A two-step gear is wanted for the reduction in a blind motor. It turns on a fixed, hardened 3 mm pin between two boss faces 7.9 mm apart. Take the front face as zero.

It is driven by a 12-tooth pinion, profile shift +0.35, 12.6 mm away, whose teeth reach back to 3.4. It drives a 24-tooth gear 12.3 mm away, lying between 3.7 and 7.7. All teeth are module 0.6, 20°. A third gear, 15.6 mm across its tips, runs 17.8 mm from the pin and fills the whole depth; keep clear of it.

When the blind jams, the output mesh carries 158 N, either way round. Top speed is 132 rpm. The box is greased once. Make it for 50,000 units a year, one in each.

The distances settle the teeth: 2 x 12.6 / 0.6 - 12 = 30 on the large step and 2 x 12.3 / 0.6 - 24 = 17 on the small one. The large step has a profile shift of -0.35 to match the pinion at the standard distance. Its tips reach 9.4 mm and clear the third gear by 0.6 mm.

The small teeth are the weak ones: 158 / (4 x 0.6 x 0.30) = 219 MPa. So the gear is steel, hardened after sintering. The large teeth carry only 158 x 5.1 / 9 = 90 N, and 3.1 mm of width is enough. The small step is 4.4 mm wide and covers its partner fully.

Both steps are pressed as one piece, which needs no joint. Between the small tips and the large roots lies a 2.3 mm shelf, wide enough for its own punch. The 3.1 mm bore runs on the pin, soaked in oil.

CAD program (build123d, mm):

```python
"""Compound gear. Its rear face is z = 0, which is 7.7 in the brief's depths, and z points to the front.
COMPOUND_Y holds depths too, but from a zero 19.8 mm in front of the brief's.
"""

from math import acos, cos, pi, radians, sin, tan
from build123d import *

LEAD_IN = 0.3
MODULE, PRESSURE_ANGLE, BACKLASH = 0.6, 20, 0.08
COMPOUND_SMALL = 17
COMPOUND_LARGE = 30
PINION_SHIFT = 0.35
COMPOUND_Y = (20, 23.1, 27.5)
PIN_D = 3
PIN_PLAY = 0.1
PIN_BORE = PIN_D + PIN_PLAY


def gear_outline(teeth, shift=0, module=MODULE):
    """Involute teeth with rounded roots, the first on +x; each is thinner by half the backlash."""
    angle, pitch, thin = radians(PRESSURE_ANGLE), module * teeth / 2, BACKLASH / 2
    base, tip, root = pitch * cos(angle), pitch + module * (1 + shift), pitch - module * (1.25 - shift)
    start = max(base, root + 0.22 * module)

    def half(r):
        roll = acos(min(base / r, 1))
        return (pi / 2 + 2 * shift * tan(angle)) / teeth - thin / (2 * pitch) + tan(angle) - angle - tan(roll) + roll

    def at(r, a):
        return r * cos(a), r * sin(a)

    radii = [start + (tip - start) * (k / 4) ** 1.5 for k in range(5)]
    with BuildSketch() as plan:
        with BuildLine():
            for k in range(teeth):
                middle, gap = 2 * pi * k / teeth, pi / teeth
                Spline(*[at(r, middle - half(r)) for r in radii])
                ThreePointArc(at(tip, middle - half(tip)), at(tip, middle), at(tip, middle + half(tip)))
                Spline(*[at(r, middle + half(r)) for r in radii[::-1]])
                ThreePointArc(at(start, middle + half(start)), at(root, middle + gap), at(start, middle + 2 * gap - half(start)))
        make_face()
    return plan.sketch


front, step, rear = COMPOUND_Y
with BuildPart() as gear:
    extrude(gear_outline(COMPOUND_SMALL), rear - step)
    extrude(Pos(0, 0, rear - step) * gear_outline(COMPOUND_LARGE, -PINION_SHIFT), step - front)
    Hole(PIN_BORE / 2)
    chamfer(gear.edges().filter_by(GeomType.CIRCLE).filter_by(lambda edge: abs(edge.radius - PIN_BORE / 2) < 0.001), LEAD_IN)

result = gear.part
```
